Please design the holder for a toy aircraft's battery, a soft pouch of 38 x 20 x 7.5 mm and 10 g that may swell by 0.8 in thickness. The owner slides it in from the rear and takes it out with one hand, without tools.

Datum: middle of the underside of the plate above, x forward, z up. The plate is 36 long in x and 1 thick; beyond its ends, the lower rim of the toy's hull lies level with its underside. It has 1.1 pilot holes, 3.9 deep in bosses, for 1.4 x 5 screws at (0, ±13.8) and 1.5 locating holes at (3, ±13.8). Wires rise through it beyond x = ±5 at y = ±14 to ±17, and a plug hangs beyond y = 18. The floor is 20.6 below.

Two foam pads, 6 x 3.5 and 3 thick, go between the battery's front end and the holder, squeezed to about 2.1. A fall presses the battery down with 15 N, and a crash pushes it 2 N either way along x. Yearly need: 100,000.

One-handed removal decides the layout. The battery slides on two runners with a 13 mm gap between them, so a finger can push it out from the front while another presses the catch.

The catch is part of the tray: a tongue 10 wide, 1.2 thick and 18 mm long from root to catch. To clear the 2 mm catch it is strained 1.5 x 1.2 x 2 / 18² = 1.1%, which ABS takes. Its tab hangs lower, where a fingertip finds it. There is no stop behind the tongue, so a hard push can bend it for good.

The bay is 21 wide and 8.3 high, which leaves room for swelling. Its walls lean 3° so that two mould plates can shut off in the openings, without slides. Ears carry the two screws, and two pins, both ahead of the screws, let it fit one way only. At 15 N I estimate 36 MPa in the strap between the runners, close to yield, so it needs a drop test.

The part in CadQuery (millimetres):

```python
"""Cell tray. z = 0 is the floor, 20.6 below the brief's datum. The hub is the part whose plate lies above the tray."""

import math
import cadquery as cq

DRAFT = 1
LEAD_IN = 0.3
INSIDE_R = 0.5  # inside corners
SCREW_CLEAR = 1.6
RIM_Z = 20.6
SHUT_OFF = 3
HUB_WALL = 1
HUB_LONG = 36
PLATE_Z = RIM_Z
POST_PIN = 1.4
CELL_LONG = 38
CELL_THICK = 7.5
CELL_SWELL = 0.8
CELL_Z = PLATE_Z - CELL_SWELL - CELL_THICK
CELL_PAD_FITTED = 2.1
TRAY_WALL, BAY_WIDE, FINGER_GAP, RIM_PLAY = 0.9, 21, 13, 0.5
TRAY_FLOOR = CELL_Z - TRAY_WALL
MOUTH_X, CATCH_X, STOP_X = -20.5, -CELL_LONG / 2, CELL_LONG / 2 + CELL_PAD_FITTED
KERB_HIGH, KERB_FROM, KERB_TO, KERB_SLOPE = 2.8, 6.5, 14, 15
STRAP, STRAP_X = 5, 1.5
TONGUE, TONGUE_THICK, CATCH_HIGH, CATCH_LAND, CATCH_RAMP, TAB_DROP, TAB_LONG = 10, 1.2, 2, 1.2, 27, 2.2, 2.5
TONGUE_ROOT, TONGUE_Z = STRAP_X - STRAP / 2, CELL_Z - 0.2  # strap and tongue lie 0.2 under the runners' tops, so that the cell does not rest on them; its load reaches the strap through the runners
EAR_LONG, EAR_EDGE, EAR_THICK, EAR_Y, EAR_PIN_X = 8.4, 1.8, 1.1, 13.8, 3


def tan(angle):
    return math.tan(math.radians(angle))


def trough(rear, front, wide, floor, radius):
    """A block from floor up to the hub, rounded along its bottom and front. Its sides lean enough for the mould to shut off in the tray's openings."""
    deep = PLATE_Z - floor
    lean = deep * tan(SHUT_OFF)
    return (
        cq.Workplane("XY", origin=((rear + front) / 2, 0, PLATE_Z))
        .rect(front - rear + 2 * lean, wide + 2 * lean)
        .extrude(-deep, taper=SHUT_OFF)
        .edges()
        .filter(lambda e: e.Center().z < PLATE_Z - 0.01 and e.Center().x > rear + 0.01)
        .fillet(radius)
    )


def tray_outline():
    """The tray's outside."""
    return trough(MOUTH_X, STOP_X + TRAY_WALL, BAY_WIDE + 2 * TRAY_WALL, TRAY_FLOOR, INSIDE_R + TRAY_WALL)


def tongue_top():
    """The tongue's upper side, from its root rearward: the catch's upright face, its land, the ramp, and the tab, which lies clear under the cell's way."""
    crest, toe = CATCH_X - CATCH_LAND, CATCH_X - CATCH_LAND - (CATCH_HIGH + TAB_DROP) / tan(CATCH_RAMP)
    return [(STRAP_X, TONGUE_Z), (CATCH_X, TONGUE_Z), (CATCH_X, CELL_Z + CATCH_HIGH), (crest, CELL_Z + CATCH_HIGH), (toe, CELL_Z - TAB_DROP), (toe - TAB_LONG, CELL_Z - TAB_DROP)]


top, under, high = tongue_top(), TONGUE_Z - TONGUE_THICK, PLATE_Z - TRAY_FLOOR
plate = cq.Workplane("XY", origin=(0, 0, PLATE_Z))

# ears
ears = plate.rect(EAR_LONG, 2 * (EAR_Y + EAR_EDGE)).extrude(-EAR_THICK)
ear_z = PLATE_Z - EAR_THICK
tray = (
    tray_outline()
    .union(ears)
    .edges("|X")
    .edges(cq.selectors.BoxSelector((-EAR_LONG, -EAR_Y, ear_z - 0.01), (EAR_LONG, EAR_Y, ear_z + 0.01)))
    .fillet(INSIDE_R)
)
tray = tray.cut(plate.pushPoints([(0, EAR_Y), (0, -EAR_Y)]).circle(SCREW_CLEAR / 2).extrude(-EAR_THICK))

# the bay, open at the rear
tray = tray.cut(trough(-CELL_LONG, STOP_X, BAY_WIDE, CELL_Z, INSIDE_R))

# a finger pushes the cell out between the stops and the runners
gap_top = FINGER_GAP / 2 + high * tan(DRAFT)
gap = (
    cq.Workplane("YZ")
    .polyline([
        (-FINGER_GAP / 2, TRAY_FLOOR),
        (FINGER_GAP / 2, TRAY_FLOOR),
        (FINGER_GAP / 2, CELL_Z),
        (gap_top, CELL_Z + high),
        (-gap_top, CELL_Z + high),
        (-FINGER_GAP / 2, CELL_Z),
    ])
    .close()
    .extrude(CELL_LONG, both=True)
)
tray = tray.cut(gap)

# between the ears and the corner posts, the side walls are low kerbs
window_low = (KERB_TO - KERB_FROM) / 2
window_top = window_low + high * tan(KERB_SLOPE)
window = (
    cq.Workplane("XZ", origin=(0, 0, CELL_Z + KERB_HIGH))
    .polyline([(-window_low, 0), (window_low, 0), (window_top, high), (-window_top, high)])
    .close()
    .extrude(BAY_WIDE, both=True)
    .edges("|Y")
    .edges("<Z")
    .fillet(INSIDE_R)
)
for side in (1, -1):
    tray = tray.cut(window.translate((side * (KERB_FROM + KERB_TO) / 2, 0, 0)))

# beyond the hub's plate, the posts stay under the hull's rim
tray = tray.cut(plate.rarray(HUB_LONG + STRAP, 1, 2, 1).box(STRAP, 2 * BAY_WIDE, 2 * RIM_PLAY))

# lead-in at the mouth
mouth_low = BAY_WIDE / 2 + 2 * LEAD_IN
mouth_top = mouth_low + 2 * high * tan(SHUT_OFF)
mouth = (
    cq.Sketch()
    .polygon([(-mouth_low, 0), (mouth_low, 0), (mouth_top, 2 * high), (-mouth_top, 2 * high), (-mouth_low, 0)])
    .vertices("<Y")
    .fillet(INSIDE_R + 2 * LEAD_IN)
)
tray = tray.cut(
    cq.Workplane("YZ", origin=(MOUTH_X - 2 * LEAD_IN, 0, CELL_Z - 2 * LEAD_IN))
    .placeSketch(mouth)
    .extrude(8 * LEAD_IN, taper=18)
)

# the strap that joins the runners carries the tongue; it flares into both
strap_plane = cq.Workplane("XY", origin=(0, 0, under))
strap = strap_plane.center(STRAP_X, 0).rect(STRAP + 2 * INSIDE_R, FINGER_GAP + 2 * TRAY_WALL).extrude(TONGUE_THICK)
strap = strap.cut(
    strap_plane.center(TONGUE_ROOT + 1.5 * STRAP, 0)
    .rect(STRAP, FINGER_GAP)
    .extrude(TONGUE_THICK)
    .edges("|Z")
    .fillet(INSIDE_R)
)
for side in (1, -1):
    strap = strap.cut(
        strap_plane.center(TONGUE_ROOT - STRAP / 2, side * (FINGER_GAP + TONGUE) / 4)
        .rect(STRAP, (FINGER_GAP - TONGUE) / 2)
        .extrude(TONGUE_THICK)
        .edges("|Z")
        .fillet(INSIDE_R)
    )
tray = tray.union(strap)

tongue = (
    cq.Workplane("XZ")
    .polyline(top + [(x, z - TONGUE_THICK) for x, z in top[:2:-1]] + [(top[3][0], under), (STRAP_X, under)])
    .close()
    .extrude(TONGUE / 2, both=True)
    .edges(
        cq.selectors.NearestToPointSelector((top[1][0], 0, top[1][1]))
        + cq.selectors.NearestToPointSelector((top[3][0], 0, top[3][1] - TONGUE_THICK))
    )
    .fillet(INSIDE_R)
)
tray = tray.union(tongue)

# its pins fit the hub one way only
pin = (
    cq.Workplane("XZ")
    .polyline([
        (0, 0),
        (POST_PIN / 2, 0),
        (POST_PIN / 2, HUB_WALL),
        (POST_PIN / 2 - LEAD_IN, HUB_WALL + 0.5),
        (0, HUB_WALL + 0.5),
    ])
    .close()
    .revolve(360, (0, 0, 0), (0, 1, 0))
)
for side in (1, -1):
    tray = tray.union(pin.translate((EAR_PIN_X, side * EAR_Y, PLATE_Z)))

result = tray
```
